A mapping drone's body needs a cross-frame behind the wing, where the rear shell hands its load to two lengthwise webs. Heights are from the ground, widths from the centre plane. The shell's inside there is about 183 mm wide and runs from 177 to 354 mm high. The webs are 3 mm thick, centred 55.5 mm each side, and end in tabs 30 mm high at heights 232 and 302. A 3 mm equipment deck arrives from behind with a 30 mm wide tab at 233.5, and a 2 mm antenna shelf with a 30 mm tab at 325. Cable looms pass along both flanks and through the middle. A hard landing on the tail puts up to 120 N of vertical force through the webs' tabs. We build 120 a year.

The frame must hold the shell's shape, join four web tabs, a deck and a shelf, and leave nearly half of its area open for cables. I laser-cut it from 3 mm birch plywood, which bonds well to the webs and needs no tool.

Its edge follows the shell with a 0.1 mm bond gap at the rear face. The body tapers and the edge is cut square, so at the front face the gap grows to 0.3 mm at the flanks and nearly 0.6 mm at the top, which the glue must fill. Each slot is 0.3 mm larger than its tab. Shared by four tabs, 120 N is 30 N each, on 3 x 3 mm of wood: 3.3 MPa, before the glue helps.

A 94 x 76 mm window opens the middle and a 94 x 34 mm one the bottom. Between them a 16 mm bar carries the deck's slot. Upright slots of 66 x 18 mm pass the flank looms and leave about 10 mm of wood to the shell. The narrowest strip beside a web's slot is nearly 6 mm. All window corners are rounded, so cracks have no sharp start there.

CAD program (CadQuery, mm):

```python
"""Rear frame."""

import math
import cadquery as cq

BOND, PLAY = 0.1, 0.3  # bond gap to the shell; play in the slots
PLY = 3
BODY_ROWS = [(-455, 33, 208, 274, 241, 2, 2), (-410, 52, 197, 297, 243, 2.1, 2.2), (-340, 73, 187, 323, 246, 2.2, 2.5), (-260, 88, 181, 346, 250, 2.3, 2.8),
             (-170, 97, 177, 362, 254, 2.45, 3), (-60, 101, 174, 373, 258, 2.7, 3), (60, 101, 173, 374, 260, 2.8, 3), (200, 95, 175, 360, 259, 2.6, 3),
             (350, 82, 181, 335, 255, 2.3, 2.8), (500, 66, 190, 310, 249, 2.1, 2.5), (650, 48, 200, 286, 243, 2, 2.2), (800, 32, 211, 265, 238, 2, 2),
             (920, 19, 220, 251, 235, 2, 2), (1003, 9, 226, 242, 234, 2, 2)]
SHELL = 1.0
SEAM_DRAFT = 0.035  # the halves meet at a slight crease
FRAME_Y = {"nose": -355, "front": -60, "rear": 232, "bay": 530, "tail": 700}  # front faces
WEB_X = 54
WEB_TABS = (232, 302)
TAB = 30
REAR_DECK_Z = 232
SHELF_Z, SHELF = {"nose": 281, "rear": 324}, (48, 2)  # ground planes of the satellite antennas: width, thickness


def cos(angle):
    return math.cos(math.radians(angle))


def sin(angle):
    return math.sin(math.radians(angle))


def between(rows, x):
    """The row at x, on smooth curves through the given rows."""
    k = max([0] + [i for i in range(len(rows) - 1) if rows[i][0] <= x])

    def slopes(i):
        a, b, c = rows[max(i - 1, 0)], rows[i], rows[min(i + 1, len(rows) - 1)]
        if a is b or b is c:
            return [(q - p) / (c[0] - a[0]) for p, q in zip(a, c)]
        u, v = b[0] - a[0], c[0] - b[0]
        return [((q - p) / u * v + (r - q) / v * u) / (u + v) for p, q, r in zip(a, b, c)]

    h = rows[k + 1][0] - rows[k][0]
    t = (x - rows[k][0]) / h
    return [(1 + 2 * t) * (1 - t) ** 2 * a + t * (1 - t) ** 2 * h * p + t * t * (3 - 2 * t) * b + t * t * (t - 1) * h * q
            for a, b, p, q in zip(rows[k], rows[k + 1], slopes(k), slopes(k + 1))][1:]


def hull(y, angle):
    """A point of the body's outside."""
    half, belly, top, middle, above, below = between(BODY_ROWS, y)
    n, rise = (above, top - middle) if sin(angle) > 0 else (below, middle - belly)
    full = (abs(cos(angle)) ** n + abs(sin(angle)) ** n) ** (-1 / n)
    across = cos(angle) * full
    return cq.Vector(half * across, y, middle + rise * sin(angle) * full * (1 - SEAM_DRAFT * abs(across)))


def hull_normal(y, angle):
    return (hull(y + 1, angle) - hull(y - 1, angle)).cross(hull(y, angle + 0.1) - hull(y, angle - 0.1)).normalized()


def hull_line(y, inset=0):
    """The left half of the body's section from belly to top, so far under the outside: its points and end tangents."""
    points = []
    for angle in (-90 + 11.25 * k for k in range(17)):
        n = hull_normal(y, angle)
        p = hull(y, angle) - cq.Vector(n.x, 0, n.z) * (inset / (1 - n.y ** 2))
        points.append((0 if abs(angle) == 90 else p.x, p.z))
    half, belly, top, middle, *_ = between(BODY_ROWS, y)
    start, end = points[1][0], points[-2][0]
    return points, [(start, SEAM_DRAFT * (middle - belly) / half * start), (-end, SEAM_DRAFT * (top - middle) / half * end)]


def frame_outline(name):
    """A frame's edge, with x across and y up: the shell's inside at the frame's narrower face."""
    y = FRAME_Y[name] + (PLY if FRAME_Y[name] > 0 else 0)
    points, ends = hull_line(y, SHELL + BOND)
    parameters = list(range(len(points)))
    return (
        cq.Workplane("XY")
        .spline(points, tangents=ends, parameters=parameters, scale=False)
        .spline([(-x, z) for x, z in reversed(points)], tangents=[(x, -z) for x, z in reversed(ends)],
                parameters=parameters, scale=False)
        .close()
    )


def web_slots():
    return [(side * (WEB_X + PLY / 2), z) for side in (1, -1) for z in WEB_TABS]


def rounded_opening(width, height, radius, z):
    return cq.Workplane("XY").box(width, height, 2 * PLY).edges("|Z").fillet(radius).translate((0, z, 0))


side_openings = (
    cq.Workplane("XY", origin=(0, 0, -PLY))
    .pushPoints([(72, 258), (-72, 258)])
    .slot2D(66, 18, 90)
    .extrude(2 * PLY)
)
web_openings = cq.Workplane("XY").pushPoints(web_slots()).box(PLY + PLAY, TAB + PLAY, 2 * PLY)
shelf_slot = cq.Workplane("XY").box(TAB + PLAY, SHELF[1] + PLAY, 2 * PLY).translate((0, SHELF_Z["rear"] + SHELF[1] / 2, 0))
deck_slot = cq.Workplane("XY").box(TAB + PLAY, PLY + PLAY, 2 * PLY).translate((0, REAR_DECK_Z + PLY / 2, 0))

frame = (
    frame_outline("rear")
    .extrude(PLY / 2)
    .mirror("XY", union=True)
    .cut(rounded_opening(94, 76, 12, 278))
    .cut(shelf_slot)
    .cut(rounded_opening(94, 34, 14, 207))
    .cut(side_openings)
    .cut(web_openings)
    .cut(deck_slot)
)

result = frame
```
